Two of these close a cabinet's face frame, one at the bottom and one, turned over, at the top. That makes 10,000 a year.

Measure from the middle of the outer edge, the one that lies on the floor panel or under the crown. The frame's stiles are 15 mm thick and their edges are at x = ±346 mm. Out of each stand two 6 mm dowels, 15 mm long, 14 and 34 mm from the outer edge, in mid-thickness. The edge of the shut doors lies 49 mm from the outer edge and needs a 3 mm gap.

The floor panel is 15 mm thick. It and the crown have pilots for 4 x 50 mm wood screws at x = ±192 mm, in mid-thickness. Behind the rail sits a block for the door catch. Its two 6 mm dowels go 9.5 mm into the rail at x = ±16 mm, 23 mm from the outer edge. The catch pulls forwards with 20 N. The front is painted and in view.

The doors fix the height: 49 mm less the 3 mm gap is 46 mm. I make the rail of 15 mm MDF like the stiles, 692 mm long, so that the frame is flush. It is sawn, routed, bored and painted.

The screws must pass through the full 46 mm, and a 50 mm screw would then bite only 4 mm. I sink the heads 8.5 mm into the inner edge, so about 12 mm of thread enters the floor panel or the crown and still stays inside a 15 mm board. The 8.5 mm counterbore leaves 3.25 mm of wood on each side, and the shut doors hide it.

Two dowels at each end, 20 mm apart, keep the rail from twisting when the catch pulls. Their holes are 16 mm deep, 1 mm more than the dowels need.

A 1 mm radius runs round the front face. The hole pattern is symmetrical, so one piece serves top and bottom.

CAD program (FreeCAD, mm):

```python
"""Front rail."""

import FreeCAD as App
import Part
from FreeCAD import Vector

WIDTH = 838
BOARD = 15
OVERHANG = 13  # of floor and top, at the front and both ends
EASE = 1  # radius on the face frame and the shelves' fronts; other edges are only broken by sanding
STILE_W, RAIL_H = 60, 46
BODY_W = WIDTH - 2 * OVERHANG
OPEN_W = BODY_W - 2 * STILE_W
RAIL_SCREW_X, RAIL_SINK = (-192, 192), 8.5  # the same in the upper and the lower rail
DOWEL_D = 6
DOWEL_L = 30
DOWEL_IN_FACE = 9.5
RAIL_DOWEL_Z = (14, 34)
BLOCK_DOWEL_X = (-16, 16)
HANDS = (-1, 1)  # left, right
SCREW_D = 4.5
SINK_D = 8.5

rail = Part.makeBox(OPEN_W, BOARD, RAIL_H, Vector(-OPEN_W / 2, 0, 0))
front_edges = [e for e in rail.Edges if e.BoundBox.YMax < 0.01]
rail = rail.makeFillet(EASE, front_edges)

# dowel holes in the ends
holes = []
for s in HANDS:
    for z in RAIL_DOWEL_Z:
        holes.append(
            Part.makeCylinder(
                DOWEL_D / 2, DOWEL_L / 2 + 1, Vector(s * OPEN_W / 2, BOARD / 2, z), Vector(-s, 0, 0)
            )
        )

# dowel holes in the back face
for x in BLOCK_DOWEL_X:
    holes.append(
        Part.makeCylinder(
            DOWEL_D / 2, DOWEL_IN_FACE + 0.5, Vector(x, BOARD, RAIL_H / 2), Vector(0, -1, 0)
        )
    )

rail = rail.cut(Part.makeCompound(holes))

# screw holes from the top edge, sunk with a pointed drill
point_h = 0.3 * SINK_D
sink = Part.makeCylinder(SINK_D / 2, RAIL_SINK, Vector(0, 0, -RAIL_SINK)).fuse(
    Part.makeCone(0, SINK_D / 2, point_h, Vector(0, 0, -RAIL_SINK - point_h))
)
for x in RAIL_SCREW_X:
    rail = rail.cut(sink.translated(Vector(x, BOARD / 2, RAIL_H)))
    rail = rail.cut(Part.makeCylinder(SCREW_D / 2, RAIL_H, Vector(x, BOARD / 2, 0)))

result = rail
Part.show(result)
```
